Two folding handles lift a loaded frame rack; this part carries them and passes the lift to the side walls. Datum: the middle of its underside, x across, y front to back, in mm.
- Walls: faces at x ±185, clearance holes for M4 at y ±28.5, 6 up; screws enter 7.5.
- Handles: U-shaped, 8 mm rod, leg centres at y ±45, grip 90 from the pivot, tails 4.5 past it. Pivots at x ±60, 7 up, on 3 × 24 spring pins. They fold outwards, and nothing may stand above 13.
- Cover: 2 mm sheet underneath, with M3 nuts at x ±178, y ±43.5.
- Load: 300 N upwards through the raised handles, which lean together over the middle.
- Handles must be replaceable once the cover is off.
- Washed often; 600 a year.

The folded handles have to disappear into it, so the bridge becomes a shallow tray: 370 × 110 × 12 mm, with a 3 mm floor. It's milled from 6061-T6 flat bar and anodised.

Each handle leg lies in a 10 mm channel between a 5 mm rim and an inner bar 20 mm wide. Rim and bar hold the pin on both sides of the leg. The bars stop at x ±137.5, so the grips drop in beyond their ends. Holes of 9.5 mm in the floor let the tails dip as the handles turn. From below, an 8 mm hole at each pin's inner end lets a blade lever the pin out.

Four end blocks, 14.5 mm long, take the M4 threads. The weakest section is the bare tray between bars and blocks. There 150 N × 47.5 mm gives about 19 MPa, far below yield. The M3 cover screws pass through the floor beside the blocks.

The tray has to drain after washing. Rims, walls and the cover under the floor holes close it, so with plain rims it would keep water up to 9 mm deep, about 0.2 litres. Each rim therefore has a 5 mm hole through it at x 0, 5 up, which starts 0.5 mm below the floor and leaves no lip. There 150 N × 125 mm gives about 13 MPa, still less than in the bare tray. The four tail holes still keep water 3 mm deep on the cover, just under 1 ml in all.

CAD program (CadQuery, mm):

```python
"""Bridge."""

import cadquery as cq

SPAN = 370  # between the walls' seat faces
SEAT = SPAN / 2
M3_CLEAR = 3.4
M4 = 4
M4_CORE = 3.3
TAP_DEPTH, CORE_EXTRA = 9, 2
BRIDGE_W = 110
BRIDGE_H = 12
TRAY_T = 3
RIM_T = 5
BAR_L, BAR_W, BAR_Y = 275, 20, 30
BLOCK_L, BLOCK_W, BLOCK_Y = 14.5, 17, 28.5
BRIDGE_SCREW_Z, BRIDGE_CHAMFER = BRIDGE_H / 2, 0.5
ROD_D = 8
HANDLE_W = 90
PIVOT_X, PIVOT_Z = 60, TRAY_T + ROD_D / 2
TAIL_ROOM = 9.5
PIN_D = 3
PIN_HOLE = 23
DRAIN_D, DRAIN_Z = 5, TRAY_T + 2  # through each rim, from just below the floor: no lip holds water back
PRY_D, PRY_DEPTH = 8, 9  # from below, at each pin's inner end: a blade levers it out there
COVER_SCREWS = [(x, y) for x in (-178, 178) for y in (-43.5, 43.5)]  # from above, beside the end blocks
SIDES = (-1, 1)  # left, right


bridge = (
    cq.Workplane("XY")
    .box(SPAN, BRIDGE_W, TRAY_T, centered=(True, True, False))
    .rarray(1, BRIDGE_W - RIM_T, 1, 2)
    .rect(SPAN, RIM_T)
    .extrude(BRIDGE_H)
    .rarray(1, 2 * BAR_Y, 1, 2)
    .rect(BAR_L, BAR_W)
    .extrude(BRIDGE_H)
    .rarray(SPAN - BLOCK_L, 2 * BLOCK_Y, 2, 2)
    .rect(BLOCK_L, BLOCK_W)
    .extrude(BRIDGE_H)
    .faces(">Z")
    .edges()
    .chamfer(BRIDGE_CHAMFER)
    # The handles' tails dip into the floor as they turn
    .rarray(2 * PIVOT_X, HANDLE_W, 2, 2)
    .circle(TAIL_ROOM / 2)
    .cutThruAll()
    .rarray(2 * PIVOT_X, 2 * BAR_Y, 2, 2)
    .circle(PRY_D / 2)
    .cutBlind(PRY_DEPTH)
    .pushPoints(COVER_SCREWS)
    .circle(M3_CLEAR / 2)
    .cutThruAll()
)

for side in SIDES:
    pin_holes = (
        cq.Workplane("XZ", origin=(0, side * BRIDGE_W / 2, 0))
        .pushPoints([(s * PIVOT_X, PIVOT_Z) for s in SIDES])
        .circle(PIN_D / 2)
        .extrude(side * PIN_HOLE)
    )
    bridge = bridge.cut(pin_holes)
    drain = (
        cq.Workplane("XZ", origin=(0, side * BRIDGE_W / 2, DRAIN_Z))
        .circle(DRAIN_D / 2)
        .extrude(side * RIM_T)
    )
    bridge = bridge.cut(drain)
    for across, deep in ((M4, TAP_DEPTH), (M4_CORE, TAP_DEPTH + CORE_EXTRA)):
        end_holes = (
            cq.Workplane("YZ", origin=(side * SEAT, 0, 0))
            .pushPoints([(s * BLOCK_Y, BRIDGE_SCREW_Z) for s in SIDES])
            .circle(across / 2)
            .extrude(-side * deep)
        )
        bridge = bridge.cut(end_holes)

result = bridge
```
